In one cheek of a robot's forearm fork, a small toothed belt with pulleys at up to 6,000 rpm drives the wrist, and this part closes the cheek against spatter and fingers. Positions are from the wrist axis, backward and up, in mm. Seen from the side, the cheek's outline is a 40 mm arc round the axis; above, it runs through (45, 40), (90, 46), (130, 59), (170, 74) and (240, 81), and below through (40, −37), (90, −25), (150, −13) and (240, −16); behind, through (272, 62), (276, 33) and (270, 2). The casting is drafted and rounded, so the edge of its milled face lies further in: 2.2 mm at the arc, and up to 2.8 mm near (240, 81). M4 threads stand in raised pads at (252, 6), (170, 65), (128, 50), (170, −3), (100, −14), (44, −27) and (44, 33). The pads stand 1 mm over the cheek, where a sponge gasket lies. The pulleys end 1 mm behind the pads' plane. The fork brushes past work and clamps, so nothing should catch. We need 400 a year.

With pulleys turning 1 mm behind it, the cover must be flat and stay flat. I cut it by laser from 4 mm aluminium 5052-H32 and paint it.

Its outline lies 2 mm inside the cheek's. That still overhangs the milled face, by 0.2 mm at the nose and up to 0.8 mm near (240, 81). The casting's flank stands 0.4 mm further out and shelters this ledge, but no more than that is left for the casting's tolerance, so the cover's inner edge is broken by 0.5 mm. It bears on the seven pads, which fix the gasket's squeeze however hard the screws are driven.

The thickness comes from the outside. Countersunk M3 heads keep the face smooth, and each sink is 1.8 mm deep, which leaves 2.2 mm of metal beneath. The outer edge has a 1.2 mm bevel all round, so that the fork slides off a clamp instead of hooking on it. Bevel and countersinks are cut on the mill after the laser.

With M4 screws and a 2 mm bevel, the two would run into each other. At (44, 33) the sink would end 0.4 mm from the cover's edge, so the screw's head would stand up to 1.4 mm over the bevel, where it could catch; at (128, 50) it would be 0.6 mm and at (170, −3) 0.2 mm. So the screws are M3, with sinks 6.9 mm across instead of 9.2 mm, and the bevel is 1.2 mm. That leaves 0.3 mm of flat face at the tightest screw. I ask the fork's designer to tap the cheek's seven pads M3 instead of M4. That must be settled before the cover is made: M3 screws don't hold in M4 threads, and M4 screws don't pass the cover's 3.4 mm holes.

The part in FreeCAD (millimetres):

```python
"""Belt cover. x runs forward, with the wrist axis at x = 570, z = 0; z is up, and the pads' plane is y = 80."""

import math
import FreeCAD as App
import Part
from FreeCAD import Vector

FOREARM = 570
CLEARANCE = {3: 3.4, 4: 4.5, 5: 5.5, 6: 6.6, 8: 9, 10: 11, 12: 13.5}
SUNK_HEAD = 2.24                         # ISO 10642: head across, in diameters
RIGHT = Vector(0, -1, 0)


def sink(at, d, depth):
    """The tool for a sunk screw's hole, from the cover's outer face inwards."""
    r, head = CLEARANCE[d] / 2, SUNK_HEAD * d / 2 + 0.1
    cone = Part.makeCone(head, r, head - r, at, RIGHT)
    return cone.fuse(Part.makeCylinder(r, depth + 1, at, RIGHT))


def smooth(table, x):
    """The value at x on a fair curve through (x, value) rows."""
    k = max(0, min(len(table) - 2, sum(row[0] <= x for row in table) - 1))
    rate = lambda i: (table[min(i + 1, len(table) - 1)][1] - table[max(i - 1, 0)][1]) / (table[min(i + 1, len(table) - 1)][0] - table[max(i - 1, 0)][0])
    (x0, a), (x1, b) = table[k], table[k + 1]
    h, t = x1 - x0, (x - x0) / (x1 - x0)
    return (1 + 2 * t) * (1 - t) ** 2 * a + t * (1 - t) ** 2 * h * rate(k) + t * t * (3 - 2 * t) * b + t * t * (t - 1) * h * rate(k + 1)


ROOT_R = 75
NOSE_R = 40
COVER_Y = 80
COVER_T = 4
FORK_TOP = [(220, ROOT_R), (245, ROOT_R), (290, 78), (330, 81), (365, 81), (400, 74), (440, 59), (480, 46), (525, 40), (FOREARM, NOSE_R), (600, NOSE_R)]
FORK_BOTTOM = [(220, -ROOT_R), (243, -ROOT_R), (268, -60), (295, -33), (330, -16), (370, -11), (420, -13), (480, -25), (530, -37), (FOREARM, -NOSE_R), (600, -NOSE_R)]
COVER_BACK = 304
COVER_SCREWS = [(318, 6), (400, 65), (442, 50), (400, -3), (470, -14), (526, -27), (526, 33)]   # M3 is asked of the fork's designer


def cheek_outline(inset, y):
    """The side of a cheek, drawn in by inset, at y."""
    xs = [COVER_BACK + 22 + k * (FOREARM - COVER_BACK - 22) / 10 for k in range(11)]

    def side(table, way):
        slopes = [(smooth(table, x + 1) - smooth(table, x - 1)) / 2 * (x < FOREARM) for x in xs]
        return [Vector(x + way * inset * s / math.hypot(1, s), y, smooth(table, x) - way * inset / math.hypot(1, s)) for x, s in zip(xs, slopes)]

    top, bottom = side(FORK_TOP, 1), side(FORK_BOTTOM, -1)
    nose = Part.Arc(bottom[-1], Vector(FOREARM + NOSE_R - inset, y, 0), top[-1])
    back = [
        Vector(COVER_BACK + inset - 6, y, 62 - inset / 2),
        Vector(COVER_BACK + inset - 10, y, 33),
        Vector(COVER_BACK + inset - 4, y, 2 + inset / 2),
    ]
    spline = Part.BSplineCurve()
    spline.interpolate(Points=top[::-1] + back + bottom, InitialTangent=Vector(-1, 0, 0), FinalTangent=Vector(1, 0, 0))
    return Part.Wire([nose.toShape(), spline.toShape()])


COVER_EDGE, INNER_EDGE = 1.2, 0.5        # the outer edge's bevel, which stays clear of the sinks; the inner edge's break

steps = [(2 + INNER_EDGE, 0), (2, INNER_EDGE), (2, COVER_T - COVER_EDGE), (2 + COVER_EDGE, COVER_T)]   # the outline's inset, and its height over the pads
rims = [cheek_outline(inset, COVER_Y + height) for inset, height in steps]

part = Part.makeLoft(rims, True, True)
part = part.cut([sink(Vector(x, COVER_Y + COVER_T, z), 3, COVER_T) for x, z in COVER_SCREWS])

result = part
Part.show(result)
```
